- Four of these hold a removable hand grid inside a feed hopper; 1,200 a year.
- Datum: the hopper's long middle plane, and the grid's underside.
- The side wall is 1.5 mm sheet. It stands 244 mm from the middle plane at the grid's underside, and leans in by 36.7° from the vertical as it goes down.
- The grid lies on top of the rest. An M6 weld stud, 231 mm from the middle plane, comes up through an ear of 9 mm radius.
- Load: 300 N on the grid, which may all come on one rest.
- Food powder slides past, and the hopper is washed with water.

This is a short cantilever from a leaning wall, so a piece of 304 flat bar will do: as drawn, 30 x 5 mm in section and 25 mm long at mid-thickness. It is sawn square at the inner end and bevelled by 36.7° at the other, so that it meets the wall flat for welding.

The stud stands about 13 mm from the wall. With the whole 300 N on one rest, the stress in the bar is 300 x 13 / 125 = 31 MPa, which is low for 304. The wall is the weaker place: about half the moment goes up the 1.5 mm sheet and half down it, which gives 300 x 13 / 2 / (30 x 1.5² / 6) = 173 MPa beside the weld. The load also pushes the leaning sheet outwards, with 300 x sin 36.7° = 179 N. Taken as a round plate clamped at the collar's bend, 70 mm up the slope, and loaded over a disc of 15 mm radius, the sheet gets another 3 x 179 x 1.3 / (2π x 1.5²) x ln(70 / 15) = 76 MPa. Together that is about 249 MPa, over 304's proof stress of about 210 MPa, so as drawn the wall can take a lasting dent at the weld. The rest must be made 80 mm wide, from 80 x 5 mm bar. The moment then gives 300 x 13 / 2 / (80 x 1.5² / 6) = 65 MPa, and with the push's 76 MPa, which the wider bar can only lower, the wall sees 141 MPa at most. The rest is welded all round, so that no powder or water gets in behind it. The 30 mm width gives the ear a full seat, but it loads too short a piece of the thin wall. The inner end stops about 14 mm past the stud, so little of the grid's open area is covered. Sawn bar needs no tool, and tumbling takes off the burrs.

The model, in CadQuery:

```python
"""Grid rest. Flat bar along z, bevelled to the side wall.

z = 0 is the sawn inner end, 217 mm from the hopper's middle plane, and z runs out to the wall.
y is up, from the middle of the bar's thickness; the grid's underside is at y = 2.5.
"""

from math import atan2, degrees, radians, tan
import cadquery as cq

PLATE = 5
MOUTH_Y = 285
TIP_Y = 32
DEPTH = 395
COLLAR = 55
REST_W = 30
REST_L = 25
SIDE_LEAN = degrees(atan2(MOUTH_Y - TIP_Y, DEPTH - COLLAR))

bevel = PLATE / 2 * tan(radians(SIDE_LEAN))

rest = (
    cq.Workplane("YZ")
    .polyline([
        (-PLATE / 2, 0),
        (PLATE / 2, 0),
        (PLATE / 2, REST_L + bevel),
        (-PLATE / 2, REST_L - bevel),
    ])
    .close()
    .extrude(REST_W / 2, both=True)
)

result = rest
```
